Needed: the piece that blocks a latch handle from rising when its lock is turned. All positions are from the lock's axis.

- It sits on the lock plug's tail, 6.5 mm in diameter with two flats 4.6 mm apart and 1.3 mm long. An M3 screw with a 6.9 mm flange clamps it, so it must be thicker than the tail is long.
- A quarter turn locks or unlocks. Locked, it reaches under a fixed ledge whose edge is 6 mm from the axis, and should overlap it by 1 mm or more. Unlocked, it must clear that edge.
- The pocket beyond the ledge ends 8.4 mm from the axis and is 3 mm high.
- A square lug on the handle ends the turn both ways. Its two working faces each lie 4.25 mm from the axis.
- Key torque up to 1 N m; salt water.
- Quantity: 20,000 a year.

A flat piece with one hole can be pierced and blanked in a single die, here from hard-rolled 316 strip, then tumbled and passivated.

The strip is 1.5 mm thick, 0.2 mm more than the tail's length, so the screw's flange bears on the cam. The cam is 8.5 mm wide, which puts each flank 4.25 mm from the axis, right at the lug's faces. One end's flank meets the lug when locked and the other end's when unlocked, so no separate stops are needed.

The ends reach 7.8 mm. That overlaps the ledge by 1.8 mm and leaves 0.6 mm to the pocket's wall. Turned a quarter, the 4.25 mm half width clears the ledge by 1.75 mm. Both ends are alike, so it can be fitted either way round.

The hole has 0.15 mm of play on the tail. The web beside its flats is 1.9 mm, wider than the strip is thick, which suits piercing.

The part in FreeCAD (millimetres):

```python
"""Lock cam. Both ends are alike: one is the tongue, and their flanks meet the handle's lug in turn."""

import math

import FreeCAD as App
import Part
from FreeCAD import Vector

TAIL_D = 6.5
TAIL_AF = 4.6
TAIL_PLAY = 0.15
TONGUE_W, TONGUE_L, TONGUE_T = 8.5, 7.8, 1.5


def double_d(diameter, width):
    """A circle between two flats at +-Y."""
    r, y = diameter / 2, width / 2
    x = math.sqrt(r**2 - y**2)
    edges = [
        Part.LineSegment(Vector(-x, -y, 0), Vector(x, -y, 0)).toShape(),
        Part.Arc(Vector(x, -y, 0), Vector(r, 0, 0), Vector(x, y, 0)).toShape(),
        Part.LineSegment(Vector(x, y, 0), Vector(-x, y, 0)).toShape(),
        Part.Arc(Vector(-x, y, 0), Vector(-r, 0, 0), Vector(-x, -y, 0)).toShape(),
    ]
    return Part.Face(Part.Wire(edges))


cam = double_d(2 * TONGUE_L, TONGUE_W).extrude(Vector(0, 0, TONGUE_T))
cam = cam.makeFillet(1, [e for e in cam.Edges if e.BoundBox.ZLength > TONGUE_T / 2])
cam = cam.cut(double_d(TAIL_D + TAIL_PLAY, TAIL_AF + TAIL_PLAY).extrude(Vector(0, 0, TONGUE_T)))

result = cam
Part.show(result)
```
